A vacuum pump of 330 kg is levelled and raised on four M16 jacking bolts round its shell. We need the horizontal plate through which each bolt lifts the pump.

Measured from the pump's vertical axis and from the ground:

- The plate stands out from the steel shell, 650 outside.
- The bolt's axis stands at 405; its nut bears under the plate.
- On the plate's top face, at height 124, stands a guide tube, 26.9 outside and 18.9 inside, round the bolt. A radial web 8 thick joins tube and shell. Both are steel.
- Neighbouring parts leave 130 mm of width at the shell.

On an uneven floor two opposite bolts may carry everything, so allow 330 × 9.81 ÷ 2 = 1,620 N upwards at each. The plate sits outside the vacuum, in shop dust and near the hot boiler. We need 240 plates a year.

Each plate is a short cantilever: 1,620 N acts 80 mm out from the shell. I cut it from 15 mm S235, which welds straight to the shell, and make it 90 wide at the root. Even if the web did nothing, the root would see 1,620 × 80 ÷ (88 × 15² ÷ 6) = 39 MPa, about a sixth of yield.

The bending falls to nothing at the bolt, so the sides taper to a nose of 23 radius round its axis. That leaves 14 mm of steel round the hole, and a ledge of 9.5 mm outside the guide tube for its weld. The inner edge follows the shell's 325 radius, so the weld has no gap to fill.

The hole is 18, which lets the M16 bolt pass freely. It is also wider than the plate is thick, so the laser can cut it with the outline and no drilling follows.

The part in build123d (millimetres):

```python
"""Bracket foot. The origin is on the pump's axis, level with the plate's underside, 109 above the ground."""

from math import sqrt
from build123d import *

SHELL_R = 325
BRACKET_R = 405
FOOT_T = 15
FOOT_R = 23
FOOT_W = 90
CUT = Mode.SUBTRACT

root = sqrt(SHELL_R**2 - (FOOT_W / 2) ** 2)
with BuildPart() as p:
    with BuildSketch():
        with BuildLine():
            nose = CenterArc((BRACKET_R, 0), FOOT_R, -75, 150)
            Polyline(nose @ 1, (root, FOOT_W / 2), (root, -FOOT_W / 2), nose @ 0)
        make_face()
        Circle(SHELL_R, mode=CUT)
        with Locations((BRACKET_R, 0)):
            Circle(9, mode=CUT)  # for an M16 jacking bolt
    extrude(amount=FOOT_T)

result = p.part
```
